- Clamps a motor shaft, without a key, inside the slotted sleeve of a torque-limiting coupling. It must hold 370 Nm and open again with a hand tool.
- Sleeve: outside 61.96 mm, bore 49.21 mm, slots at 0, 90, 180 and 270°. The collar covers its first 24 mm.
- With the clamp open, the collar must neither turn nor slide off. The sleeve offers a 4.2 mm radial hole at height 12, at -160°.
- Its upper face, at height 24, is also the end stop of an adjusting nut.
- The nut carries a torque scale that is read against the collar. The reference is drawn at -80°, but its angle differs from unit to unit with the threads' starts, and is known only after each unit's bench test.
- Room: 130 mm diameter. Weight hangs on the motor's bearings.
- 800 a year, indoors and dry.

Steel would weigh nearly three times as much, so the collar is 7075-T6, turned to 112 mm diameter and 24 mm height.

One slit, 2.5 mm wide, lies over a sleeve slot at -90°. An M12 screw, class 12.9, crosses it 41 mm off the axis. At 130 Nm it pulls about 54 kN and, levering about the back wall, puts about 1.9 times that on the shaft: 2 × 0.12 × 1.9 × 54,000 × 0.0246 = about 600 Nm. Bending the collar and sleeve takes some of this, so the grip needs a test.

The screw's head sits in an 18.5 mm counterbore. Its 20 mm mouth leaves 2 mm of wall above and below, and a 3 mm radius there blunts the edge where it runs out of the rim.

A 4 mm radial hole grips a spring pin that reaches loosely into the sleeve, so the clamp can still close. The reference is a 2 mm dot, drilled last, once the unit has tripped at a known torque. If it falls on the slit, there is no rim to drill, and the slit's middle serves instead; if it falls on the screw's mouth, a line scribed on the wall above does.

CAD program (FreeCAD, mm):

```python
"""Clamp collar."""

import math

import FreeCAD as App
import Part
from FreeCAD import Vector

LEAD = 1  # chamfer of the collar's edges
CLAMP_D = 12
CLAMP_CLEAR, CLAMP_CBORE = 13, 18.5
MOUTH_D, MOUTH_R = 20, 3  # the counterbore's mouth ends in a radius, which blunts its feather edge
SLIT = 2.5
COLLAR_D, COLLAR_H = 112, 24
COLLAR_SCREW_Y, COLLAR_SCREW_Z, COLLAR_SEAT = 41, 12, 13
COLLAR_TURN = 180  # the collar sits turned by this in the coupling, where PIN_ANGLE and INDEX_ANGLE are measured
PIN_D = 4
PIN_ANGLE = 20
INDEX_ANGLE, INDEX_Z, INDEX_D, INDEX_DEPTH = 100, 21, 2, 1
SLEEVE_D = 62
THROUGH = 120  # length of a cut that goes right through

X = Vector(1, 0, 0)


def radial(d, angle, z, hole_d, depth):
    """The cut of a hole that goes inward by depth from a rim of diameter d."""
    x, y = math.cos(math.radians(angle)), math.sin(math.radians(angle))
    r = d / 2 + depth  # starts clear of the rim
    return Part.makeCylinder(hole_d / 2, 2 * depth, Vector(r * x, r * y, z), Vector(-x, -y, 0))


def clamp_cut(y, z, seat, thread, clear, cbore, slit):
    """A slit toward -y and the screw's hole across it: counterbore at +x, thread at -x."""
    screw = Part.makeCylinder(thread / 2, THROUGH, Vector(-THROUGH / 2, -y, z), X)
    return screw.multiFuse([
        Part.makeCylinder(clear / 2, seat, Vector(0, -y, z), X),
        Part.makeCylinder(cbore / 2, THROUGH, Vector(seat, -y, z), X),
        Part.makeBox(slit, THROUGH, THROUGH, Vector(-slit / 2, -THROUGH, -THROUGH / 2)),
    ])


def mouth_floor(d, y):
    """A counterbore's mouth ends just under the place where it leaves the rim."""
    return round(math.sqrt((d / 2) ** 2 - (y + MOUTH_D / 2) ** 2) - LEAD, 1)


def shaft_clamp_cut(d, y, z, seat):
    floor = Vector(mouth_floor(d, y), -y, z)
    mouth = Part.makeCylinder(MOUTH_D / 2, d / 2, floor, X)
    mouth.rotate(floor, X, 90)  # turns the seam to -y, where the mouth is open
    floor_edge = min(mouth.Edges, key=lambda e: e.CenterOfMass.x)
    mouth = mouth.makeFillet(MOUTH_R, [floor_edge])
    return mouth.fuse(clamp_cut(y, z, seat, CLAMP_D, CLAMP_CLEAR, CLAMP_CBORE, SLIT))


collar = Part.makeCylinder(COLLAR_D / 2, COLLAR_H).cut(Part.makeCylinder(SLEEVE_D / 2, COLLAR_H))
collar = collar.makeChamfer(LEAD, [e for e in collar.Edges if isinstance(e.Curve, Part.Circle)])
collar = collar.cut(shaft_clamp_cut(COLLAR_D, COLLAR_SCREW_Y, COLLAR_SCREW_Z, COLLAR_SEAT))
collar = collar.cut(radial(COLLAR_D, PIN_ANGLE - COLLAR_TURN, COLLAR_SCREW_Z, PIN_D, COLLAR_D / 2))
collar = collar.cut(radial(COLLAR_D, INDEX_ANGLE - COLLAR_TURN, INDEX_Z, INDEX_D, INDEX_DEPTH))

result = collar
Part.show(result)
```
